A 24 V, 35 W brake coil has to sit in a ring groove in a steel magnet body without its enamel touching the steel. Design what goes between them.

- Groove: radii 38 and 56 mm, 34 mm deep, with square corners at the bottom. An armature closes on the face round its mouth, so nothing may stand out.
- The groove's outer wall has a slot for the coil's two leads, 8 mm wide and open to the face, 20 mm deep.
- Coil, bought wound: radii 39.9 to 54.1 mm, 29.5 mm long, with its inner end's edges rounded to 0.7 mm.
- Potting resin covers the coil in the end and needs about 2 mm over it.
- Insulation class F.
- The yearly need is 3000.

Between coil and groove there are 1.9 mm a side, and they must hold an insulating wall. A ring-shaped cup in PBT-GF30 V0, injection moulded, does that in one piece.

The walls are 1.4 mm thick. At the rim the cup leaves 0.1 mm to the groove on each side. Both walls lean by 0.35 mm over the height, as draft, and at the bottom the coil still has 0.05 mm a side, so it is centred there.

The cup is 33 mm high and its rim lies 1 mm below the pole face, out of the armature's way. Inside it is 31.6 mm deep, which leaves 2.1 mm for resin over the coil.

The inner bottom corners have a 0.7 mm radius to match the coil. The outer ones have 2.1 mm, which keeps the wall even and clears the groove's corners. A notch in the outer wall, 10 mm wide at the rim and 8 mm at its foot, lets out the leads. Left open, it would let out the resin too: its foot lies 17.9 mm below the coil's outer end, so the 2.1 mm over the coil would run off through the slot. Once the coil is in, the notch is therefore stopped round the leads with neutral silicone sealant fit for class F, over its full 20 mm and flush with the rim. The resin is poured when the sealant has set.

The part in OpenSCAD (millimetres):

```openscad
// Coil cup. z = 0 is its rim, 1 mm below the pole face; z runs into the groove, to the cup's bottom.

$fn = 180;
eps = 0.01;
ARC_STEPS = 10;

COIL_GROOVE_R = [38, 56];
LEAD_SLOT_W = 8;
LEAD_SLOT_DEPTH = 20;
LEAD_SLOT_ANGLE = 45;
CUP_WALL = 1.4;
CUP_L = 33;
CUP_LEAN = 0.35;
CUP_PLAY = 0.1;
CUP_ROOT_R = CUP_WALL / 2;

CUP_R = [COIL_GROOVE_R[0] + CUP_PLAY, COIL_GROOVE_R[1] - CUP_PLAY];

function xy(p) = [p[0], p[1]];
function unit(v) = v / norm(v);

// The arc of radius r that rounds corner c, between its neighbours p and n.
function arc(p, c, n, r) =
    let (
        u = unit(p - c),
        v = unit(n - c),
        half = acos(u * v) / 2,
        centre = c + unit(u + v) * r / sin(half),
        start = c + u * r / tan(half) - centre,
        from = atan2(start[1], start[0]),
        sweep = (cross(u, v) < 0 ? 1 : -1) * (180 - 2 * half)
    )
    [for (i = [0 : ARC_STEPS])
        let (a = from + sweep * i / ARC_STEPS)
        centre + r * [cos(a), sin(a)]];

// A polygon through corners; a third number rounds that corner.
module outline(corners) {
    count = len(corners);
    polygon([
        for (i = [0 : count - 1])
            let (c = corners[i])
            each len(c) > 2
                ? arc(xy(corners[(i + count - 1) % count]), xy(c), xy(corners[(i + 1) % count]), c[2])
                : [c]
    ]);
}

module hollow_section() {
    inner = CUP_R[0] + CUP_WALL;
    outer = CUP_R[1] - CUP_WALL;
    outline([
        [inner, -eps],
        [outer, -eps],
        [outer, 0],
        [outer - CUP_LEAN, CUP_L - CUP_WALL, CUP_ROOT_R],
        [inner + CUP_LEAN, CUP_L - CUP_WALL, CUP_ROOT_R],
        [inner, 0]
    ]);
}

// for the leads; silicone sealant stops it round them before the resin is poured
module notch() {
    half = LEAD_SLOT_W / 2;
    rotate([0, 0, LEAD_SLOT_ANGLE])
        translate([CUP_R[1], 0, 0])
            rotate([90, 0, 90])
                linear_extrude(height = 6, center = true)
                    outline([
                        [half + 1, -eps],
                        [half + 1, 0],
                        [half, LEAD_SLOT_DEPTH, CUP_WALL],
                        [-half, LEAD_SLOT_DEPTH, CUP_WALL],
                        [-half - 1, 0],
                        [-half - 1, -eps]
                    ]);
}

module cup_section() {
    inner = CUP_R[0];
    outer = CUP_R[1];
    outline([
        [inner, 0],
        [outer, 0],
        [outer - CUP_LEAN, CUP_L, CUP_ROOT_R + CUP_WALL],
        [inner + CUP_LEAN, CUP_L, CUP_ROOT_R + CUP_WALL]
    ]);
}

module cup() {
    difference() {
        rotate_extrude()
            difference() {
                cup_section();
                hollow_section();
            }
        notch();
    }
}

cup();
```
